- Lengthens a robot's forearm by 250 mm, between the forearm casting and the gear unit that turns the wrist.
- Datum: the forearm's front face.
- Rear neighbour: 220 mm bore, 10 mm deep, and twelve M12 threads on a 252 mm circle.
- Front neighbour, at 250 mm: gear unit with a 220 mm pilot, 12 mm long, and twelve M12 screws on a 252 mm circle that reach 22 mm past the joint. Its neck, 108 mm across, reaches 20 mm back, and its input sleeve, 72 mm across, 30 mm.
- Drive shafts up to 68 mm across run through the middle.
- A hose winds round outside, 209 mm from the axis.
- Bending 9 kN m at rest, 25 at peak; twist 9 kN m.
- Every kilogram loads the shoulder and elbow.
- Annual need 600.

Weight counts here, so this is an A356 sand casting aged to T6, turned at both ends.

The rear screws decide the shape. Their heads must be reached from outside, because the gear unit closes the front. Behind a 22 mm flange the tube therefore draws in to 228 mm for about 70 mm, long enough to bring an M12 × 45 in from the side. That waist, 16 mm thick, is also the weakest section: 25 kN m over 528 cm³ makes 47 MPa, against a yield of 190. The heads bear on the flange's back, where a casting without stock would leave them on rough skin: the raw casting has 3 mm more there, turned off to the 22 mm.

Toward the front the tube swells to 272 mm and the 278 mm flange, so the gear unit's screws have metal all round their threads, while the bore widens with it to keep the wall near 20 mm. A 219.94 mm spigot, 8 mm long, centres the rear, and a 220 mm bore, 14 mm deep, takes the gear unit's pilot.

The model, in build123d:

```python
"""Extension."""

import math
from functools import cache
from typing import NamedTuple
from build123d import *

A4_OFFSET = 55
EXTENSION = 250
CUT = Mode.SUBTRACT
PITCH = {3: 0.5, 4: 0.7, 5: 0.8, 6: 1, 8: 1.25, 10: 1.5, 12: 1.75, 14: 2, 16: 2, 18: 2.5, 20: 2.5, 24: 3}
TAP_DRILL = {3: 2.5, 4: 3.3, 5: 4.2, 6: 5, 8: 6.8, 10: 8.5, 12: 10.2, 14: 12, 16: 14, 18: 15.5, 20: 17.5, 24: 21}
CLEARANCE = {3: 3.4, 4: 4.5, 5: 5.5, 6: 6.6, 8: 9, 10: 11, 12: 13.5, 16: 17.5, 20: 22, 24: 25}
COUNTERBORE = {4: 8, 6: 11, 8: 14, 10: 17, 12: 20, 16: 25}
LEAD_IN = 0.5
SEAL_LEAD, SEAT_LEAD = (1.8, 5), (1, math.sqrt(3))  # height and length of the lead-ins that seals pass: 20 degrees on a shaft, 30 in a bore
FINE_PITCH, CAPTIVE = 1.5, 2  # of ports and stems; thickness of the captive washer under a head that bears on light alloy
POINT = 0.3  # length of a 118 degree drill point, in diameters


def along_x(x=0, y=0, z=0, way=1):
    return Plane((x, y, z), x_dir=(0, 1, 0), z_dir=(way, 0, 0))


def along_z(x=0, y=0, z=0, way=1):
    return Plane((x, y, z), x_dir=(1, 0, 0), z_dir=(0, 0, way))


def polar(r, angle):
    return r * math.cos(math.radians(angle)), r * math.sin(math.radians(angle))


def circle_of(count, d, first=0):
    return tuple(polar(d / 2, first + 360 * k / count) for k in range(count))


def corners(width, height, radius=0, x=0, y=0):
    return [(x + i * width / 2, y + j * height / 2, radius) for i, j in ((1, 1), (-1, 1), (-1, -1), (1, -1))]


def outline(points):
    """A closed wire through corners (x, y) or (x, y, radius)."""
    turns = []
    for k, point in enumerate(points):
        here = Vector(point[:2])
        if len(point) < 3 or not point[2]:
            turns.append((here, None, here))
            continue
        back, on = ((Vector(points[i % len(points)][:2]) - here).normalized() for i in (k - 1, k + 1))
        half = math.acos(back.dot(on)) / 2
        reach = point[2] / math.tan(half)
        turns.append((here + back * reach, here + (back + on).normalized() * point[2] * (1 / math.sin(half) - 1), here + on * reach))
    edges = []
    for (start, middle, end), following in zip(turns, turns[1:] + turns[:1]):
        if middle is not None:
            edges.append(Edge.make_three_point_arc(start, middle, end))
        if (following[0] - end).length > 1e-6:
            edges.append(Edge.make_line(end, following[0]))
    return Wire(edges)


def sketch(shape, at=Plane.XY):
    return at * Face(shape if isinstance(shape, Wire) else outline(shape))


def turn(profile, at=Plane.XY, mode=Mode.ADD):
    """Revolves a profile (radius, z) about the plane's normal."""
    revolve(sketch(profile, Plane(at.origin, x_dir=at.x_dir, z_dir=-at.y_dir)), Axis(at.origin, at.z_dir), mode=mode)


def ring(d, z0, z1, at=Plane.XY, mode=Mode.ADD, bore=0):
    turn([(bore / 2, z0), (d / 2, z0), (d / 2, z1), (bore / 2, z1)], at, mode)


def seat(d, depth, at, less=0):
    """A bore below the face `at`, with its lead-in; `less` is the metal that a casting leaves on wall and floor."""
    r, (lead, long) = d / 2 - less, (0, 0) if less > 1 else SEAT_LEAD
    turn([(0, less - depth), (r, less - depth), (r, -long), *([(r + lead, 0)] if lead else []), (r + lead, less + 0.5), (0, less + 0.5)], at, CUT)


class Round(NamedTuple):
    """A turned shape: its outside and its bore as steps (diameter, from, to)."""
    outside: list
    bore: list = []
    seal_passes: float = None  # the z of an outer edge that a seal is pushed over

    def contour(self, inside=False):
        """(radius, z) along the outside or the bore, with a lead-in on each edge that isn't a groove's."""
        steps, out, points = (self.bore, -1, []) if inside else (self.outside, 1, [])
        groove = lambda k: 0 < k < len(steps) - 1 and all(out * (steps[i][0] - steps[k][0]) > 0 for i in (k - 1, k + 1))
        for k, (d, *ends) in enumerate(steps):
            for way, z in zip((1, -1), ends):
                beside = k - way
                proud = not 0 <= beside < len(steps) or out * (d - steps[beside][0]) > 2 * LEAD_IN + 0.1 and not groove(beside)
                sealed = not inside and z == self.seal_passes and not groove(k)
                lead, long = SEAL_LEAD if sealed else (LEAD_IN, LEAD_IN)
                points += [(d / 2 - out * lead, z), (d / 2, z + way * long)][::way] if proud or sealed else [(d / 2, z)]
        return points

    def build(self):
        axis = [(0, self.outside[0][1]), (0, self.outside[-1][2])]
        turn(self.contour() + (self.contour(inside=True) if self.bore else axis)[::-1])


class Drilled(NamedTuple):
    """A hole: its mouth, the way in, the drill, its full depth, and the thread in it."""
    at: Vector
    along: Vector
    d: float
    depth: float
    tap: int = 0
    tap_depth: float = 0
    flat: bool = False

    @property
    def pitch(self):
        return FINE_PITCH if self.d == self.tap - FINE_PITCH else PITCH[self.tap]


def plain(at, spots, d, depth, flat=False):
    return [Drilled(at.from_local_coords(p), -at.z_dir, d, depth, flat=flat) for p in spots]


def tapped(at, spots, size, depth, fine=False):
    d, pitch = (size - FINE_PITCH, FINE_PITCH) if fine else (TAP_DRILL[size], PITCH[size])
    return [Drilled(at.from_local_coords(p), -at.z_dir, d, depth + 2 * pitch, size, depth) for p in spots]


@cache
def hole_room(d, depth, tap, tap_depth, flat):
    thread = [(tap / 2, 0), (tap / 2, tap_depth), (d / 2, tap_depth)] if tap else [(d / 2, 0)]
    profile = [(0, 0), *thread, (d / 2, depth), (0, depth + (0 if flat else POINT * d))]
    return Solid.revolve(sketch(profile, Plane.XZ), 360, Axis.Z)


def drill(holes):
    add([Plane(hole.at, z_dir=hole.along) * hole_room(*hole[2:]) for hole in holes], mode=CUT)


class Screws(NamedTuple):
    """A pattern of screws. `at` is the joint face, whose normal points to the heads; grip is what they clamp."""
    at: Plane
    spots: tuple
    size: int
    length: int
    grip: float
    washer: int = 0

    @property
    def piece(self):
        return f"{'Washer screw' if self.washer else 'Screw'} M{self.size}x{self.length}"

    def on(self, place):
        return self._replace(at=Plane(place.location * self.at.location))

    def places(self):
        return [self.at.location * Pos(x, y, self.grip) for x, y in self.spots]

    def through(self, sunk=0):
        top = self.at.offset(self.grip + sunk)
        return plain(top, self.spots, CLEARANCE[self.size], self.grip + sunk + 1) + (plain(top, self.spots, COUNTERBORE[self.size], sunk, True) if sunk else [])

    def threads(self):
        return tapped(self.at, self.spots, self.size, self.length - self.washer - self.grip + 2 * PITCH[self.size])


def make_ring(bore, d, wide):
    """A washer, bush, seal or needle bearing, standing on z = 0."""
    with BuildPart() as piece:
        ring(d, 0, wide, bore=bore)
    return piece.part


def make_o_ring(middle, cord):
    """ISO 3601, about z = 0."""
    with BuildPart() as o_ring:
        Torus(middle / 2, cord / 2)
    return o_ring.part


CORD, SQUEEZED, GROOVE = 2, 1.6, 2.8  # O-rings, and the depth and width of their grooves
SPIGOT, PILOT_PLAY = 8, 0.16  # the pilots of motors and reducers slide into their seats
HUB_PIN = (20, 60)


class Reducer(NamedTuple):
    """A cycloidal reducer with its pair of main bearings. The case bears on z = 0 and the carrier looks up. Its gearing is left out."""
    flange: int
    pilot: int
    deep: int
    nose: int
    carrier: int
    face: int
    spigot: int
    ball: int
    sleeve: int  # outside of the input
    case_screws: Screws
    carrier_screws: Screws
    ratio: int

    @property
    def rows(self):
        return 6 - self.deep, self.face - 10 - self.ball

    def races(self, play=0):
        """The bearings sit tight between the shoulders of the case, and the carrier runs on them."""
        for z in self.rows:
            ring(self.carrier + self.ball, z - play, z + self.ball + play, mode=CUT, bore=self.carrier - self.ball)

    def case(self):
        top = self.case_screws.grip
        with BuildPart() as case:
            Round([(self.pilot - PILOT_PLAY, -self.deep, 0), (self.flange, 0, top), (self.nose, top, self.face - 5)], [(self.carrier + 1, -self.deep, self.face - 5)]).build()
            self.races()
            ring(self.pilot, O_RING_AT - GROOVE / 2, O_RING_AT + GROOVE / 2, mode=CUT, bore=self.pilot - 2 * SQUEEZED)
            ring(self.carrier + self.ball, self.face - 9, self.face - 5, mode=CUT)
            drill(self.case_screws.through())
        return case.part

    def o_ring(self):
        return make_o_ring(self.pilot - 2 * SQUEEZED + CORD, CORD)

    def seal(self):
        return make_ring(self.carrier, self.carrier + self.ball, 4)

    def spigot_ring(self):
        return make_o_ring(self.spigot - 2 * SQUEEZED + CORD, CORD)

    def output(self, spigot=SPIGOT, hollow=True, neck=0, sealed=False, pins=()):
        screws = self.carrier_screws
        with BuildPart() as carrier:
            ring(self.carrier, -self.deep, self.face)
            ring(self.spigot - PILOT_PLAY * (spigot > 0), self.face, self.face + spigot, mode=Mode.ADD if spigot > 0 else CUT)
            if sealed:
                ring(self.spigot, self.face + SPIGOT_RING_AT - GROOVE / 2, self.face + SPIGOT_RING_AT + GROOVE / 2, mode=CUT, bore=self.spigot - 2 * SQUEEZED)
            if neck:
                ring(self.sleeve + 36, -neck, -self.deep)
            ring(self.sleeve + 0.1, -self.deep - neck, self.face + 20 if hollow else INPUT_SOCKET - self.deep, mode=CUT)
            ring(self.sleeve + COLLAR + 0.2, 5.9 - self.deep, 12.1 - self.deep, mode=CUT)
            self.races(RACE_PLAY)
            drill((screws.threads() if screws.at.z_dir.Z > 0 else screws.through()) + plain(along_z(z=self.face + spigot), pins, HUB_PIN[0], HUB_PIN[1] / 2 + 1))
        return carrier.part

    def collar(self, back, way=1):
        ring(self.sleeve + COLLAR, *sorted((back + 6 * way, back + 12 * way)), bore=self.sleeve - 1)

    def bearing(self):
        with BuildPart() as bearing:
            turn(corners(self.ball, self.ball, 1, self.carrier / 2, self.ball / 2))
        return bearing.part


INPUT_SOCKET, COLLAR, O_RING_AT, SPIGOT_RING_AT, RACE_PLAY = 46, 8, -5, 4, 0.02
A4_UNIT = Reducer(278, 220, 12, 226, 194, 145, 85, 14, 72, Screws(Plane.XY, circle_of(12, 252, 15), 12, 130, 108), Screws(along_z(z=145, way=-1), circle_of(12, 150), 12, 180, 157), 157)
ARM_FRONT = 490
FLANGE_R = A4_UNIT.flange / 2
A4_LINE = along_x(z=A4_OFFSET)
EXTENSION_SCREWS = Screws(A4_LINE.offset(ARM_FRONT), A4_UNIT.case_screws.spots, 12, 45, 22, CAPTIVE)
SPIGOT_R = A4_UNIT.pilot / 2 - 0.03
EXTENSION_HOLES = EXTENSION_SCREWS._replace(at=Plane.XY).through() + A4_UNIT.case_screws.on(along_z(z=EXTENSION)).threads()


def extension_casting(stock=0):
    """The turned shape, or with 3 mm of stock the raw casting; the seat of the screw heads on the rear flange's back is turned too."""
    grip = EXTENSION_SCREWS.grip
    with BuildPart() as tube:
        turn([(98, -SPIGOT - stock), (SPIGOT_R + stock, -SPIGOT - stock), (SPIGOT_R + stock, -stock), (FLANGE_R, -stock), (FLANGE_R, grip + stock), (114, grip + stock, 1.5), (114, 105, 60),
              (136, 150, 60), (136, 190), (FLANGE_R, 195), (FLANGE_R, EXTENSION + stock), (102, EXTENSION + stock), (102, 210, 20), (116, 190, 20), (116, 155, 40), (98, 110, 40)])
        seat(A4_UNIT.pilot, 14, along_z(z=EXTENSION), stock)
    return tube.part


with BuildPart() as tube:
    add(extension_casting())
    drill(EXTENSION_HOLES)

result = tube.part
```
